Connect a condenser to its filter drier in a small R134a circuit. The liquid is warm, at up to 18 bar, and flows at 0.86 g/s. Both neighbours are copper, fixed to the same floor, and do not move against each other.

Take the centre of the condenser tube's mouth as datum; x points out of it, y toward the drier, mm.
- Condenser tube: bore 6.5, axis along x.
- Drier socket: bore 6.5, axis along y at x 13, mouth at y 65.5, facing the condenser. Same height.
- Room: a cabinet leg at x 25; the floor 19 below the axis.

Joints must stay tight for the life of the unit. 1,500 a year.

Both ends are copper and the joints must never leak, so this is copper tube, silver-brazed at each end. A diameter of 6.35 mm leaves 0.15 mm in the 6.5 mm bores for the solder to creep in.

One 90° bend does it. The drier's axis lies 13 mm from the condenser's mouth, and a 13 mm radius is the largest that keeps the tube straight inside the condenser tube. It is about twice the diameter, which a CNC bender makes without trouble.

The tube enters the condenser by 11 mm and the drier by 8 mm.

With a 0.8 mm wall the hoop stress at 18 bar is 1.8 × 4.75/(2 × 0.8) = 5 MPa, little even for copper softened by the torch. The 4.75 mm bore passes the liquid at well under 0.1 m/s, so it loses almost no pressure.

The part in FreeCAD (millimetres):

```python
"""Liquid line.

The origin is the tube's end in the condenser, 11 mm inside the mouth that the brief takes as datum; the drier lies toward -y here.
"""

import math

import FreeCAD as App
import Part
from FreeCAD import Vector

FOOT_H = 12
BASE_T = 1.5
FLOOR_Z = FOOT_H + BASE_T
LINE_D = 6.35
LINE_WALL = 0.8
LINE_R = 13
LAP = 8
SHROUD_Y = 115
FIN_Y = 51.5
ROWS = 8
ROW_PITCH = 25
HAIRPIN_END = 74
ROW_Z = [19 + k * ROW_PITCH for k in range(ROWS)]
ROW_Y = SHROUD_Y + FIN_Y
SIDE_RUN = 87
DRIER_L = 66
DRIER_Y = 35
DRIER_Z = FLOOR_Z + ROW_Z[0]
LIQUID_LINE = ([(HAIRPIN_END - LAP - 3, ROW_Y, DRIER_Z), (SIDE_RUN, ROW_Y, DRIER_Z), (SIDE_RUN, DRIER_Y + DRIER_L - LAP, DRIER_Z)], LINE_R, LINE_D, LINE_WALL)


def tube(path, radius, d, wall=None):
    """A bent tube or rod that starts at the origin."""
    points = [Vector(*p) - Vector(*path[0]) for p in path]
    edges = []
    start = points[0]
    for before, corner, after in zip(points, points[1:], points[2:]):
        u = (before - corner).normalize()
        v = (after - corner).normalize()
        half = u.getAngle(v) / 2
        setback = radius / math.tan(half)
        bend_start = corner + u * setback
        bend_end = corner + v * setback
        bend_mid = corner + (u + v).normalize() * (radius / math.sin(half) - radius)
        edges.append(Part.LineSegment(start, bend_start).toShape())
        edges.append(Part.Arc(bend_start, bend_mid, bend_end).toShape())
        start = bend_end
    edges.append(Part.LineSegment(start, points[-1]).toShape())
    centre = Part.Wire(edges)

    def rod(r):
        profile = Part.Wire(Part.makeCircle(r, points[0], points[1] - points[0]))
        return centre.makePipeShell([profile], True, False)

    bent = rod(d / 2)
    if wall:
        bent = bent.cut(rod(d / 2 - wall))
    return bent


result = tube(*LIQUID_LINE)
Part.show(result)
```
